One reversible screwdriver bit, with a flat tip and a cross tip for No. 1 and 2 recesses, is stored and used in a pocket tool's holder, and must also fit any driver with a 6.35 mm hexagon socket. The holder's socket is a 6.45 mm hexagon cut down to 3.1 mm thick and 7.0 mm wide; 16 mm from its floor, a spring with a round nose of 1 mm radius presses on the bit's narrow edge and must catch it whichever end points out. Hand torque reaches 1 N·m, the bit may get wet and is oiled now and then, and 100,000 are needed a year.

The section follows the socket with 0.1 mm of play: a 6.35 mm hexagon, thinned to 3 mm and trimmed to 6.9 mm wide. Four of the six flats remain, so it still turns in an ordinary hexagon socket.

I make it 32 mm long, so that its middle lies exactly at the spring. A notch 0.5 mm deep in each narrow edge there catches the nose with either end out and either face up.

The flat tip is 4.8 × 0.8 mm. At 1 N·m it sees 3.3 × 1000 ÷ (4.8 × 0.8²) ≈ 1,070 MPa in shear, which calls for tool steel: O1 at 58 HRC. The blade thickens to the full 3 mm over 7 mm. The cross tip has wings 0.5 mm thick at the end, which widen at 3 degrees a side.

Flutes, notches and tapers come out of one metal injection mould without machining. The finish is black oxide, which relies on the oil to keep rust off.

The part in OpenSCAD (millimetres):

```openscad
// Flat bit. No. 1-2 cross tip, and a blade of 0.8 x 4.8.

$fn = 96;

HEX_AF = 6.35;
BIT_T = 3;
BIT_W = 6.9;
BIT_L = 32;
BIT_BLADE_END = [[-BIT_L / 2, 2.4], [-10, 2.4], [-7.9, BIT_W / 2], [-0.85, BIT_W / 2]];
BIT_TOP = concat(BIT_BLADE_END, [[-0.45, 2.95], [0.45, 2.95], [0.85, BIT_W / 2], [7.9, BIT_W / 2], [10, 2.3], [12.7, 2.3], [BIT_L / 2, 0.65]]);
BIT_SIDE = [[-BIT_L / 2, 0.4], [-9, BIT_T / 2], [14.3, BIT_T / 2], [BIT_L / 2, 0.65]];
BIT_WING = 0.5;  // the wings are this thick at the tip, for ISO 4757 H recesses No. 1 and 2
BIT_FLUTE_X = 8.8;
WING_TAPER = 3;

end = BIT_L / 2;
high = BIT_T / 2;
run = (end - BIT_FLUTE_X) / 2;

function mirrored(half) =
    concat(half, [for (i = [len(half) - 1 : -1 : 0]) [half[i].x, -half[i].y]]);

function unit(v) = v / norm(v);

// Arc of radius r in the corner b, between the neighbours a and c
function fillet(a, b, c, r) =
    let (
        u = unit(a - b),
        v = unit(c - b),
        w = unit(u + v),
        n = unit(v - u),
        half = acos(u * v) / 2,
        centre = b + w * r / sin(half),
        sweep = 90 - half,
        steps = ceil($fn * sweep / 180)
    )
    [for (i = [0 : steps])
        let (t = sweep * (2 * i / steps - 1))
        centre + r * (n * sin(t) - w * cos(t))];

module top() {
    half = [for (i = [0 : len(BIT_TOP) - 1])
        each abs(BIT_TOP[i].x) == 10
            ? fillet(BIT_TOP[i - 1], BIT_TOP[i], BIT_TOP[i + 1], 5)
            : [BIT_TOP[i]]];
    linear_extrude(10, center = true)
        polygon(mirrored(half));
}

module side() {
    rotate([90, 0, 0])
        linear_extrude(10, center = true)
            polygon(mirrored(BIT_SIDE));
}

module bit() {
    intersection() {
        rotate([90, 0, 90])
            cylinder(d = HEX_AF / cos(30), h = BIT_L + 2, center = true, $fn = 6);
        top();
        side();
    }
}

module flute() {
    flank = [for (x = [-run, 1]) [x, BIT_WING / 2 - x * tan(WING_TAPER)]];
    // The ramp runs on at the same slope, out through the top of the bit
    above = 2 * high - flank[0].y;
    ramp = [-3 * run, above];
    translate([end, -BIT_WING / 2, 0])
        rotate([90, 0, WING_TAPER])
            linear_extrude(4)
                polygon(concat(
                    [ramp],
                    fillet(ramp, flank[0], flank[1], 3),
                    [flank[1], [1, above]]
                ));
}

module flutes() {
    for (y = [0, 1], z = [0, 1])
        mirror([0, y, 0])
            mirror([0, 0, z])
                flute();
}

difference() {
    bit();
    flutes();
}
```
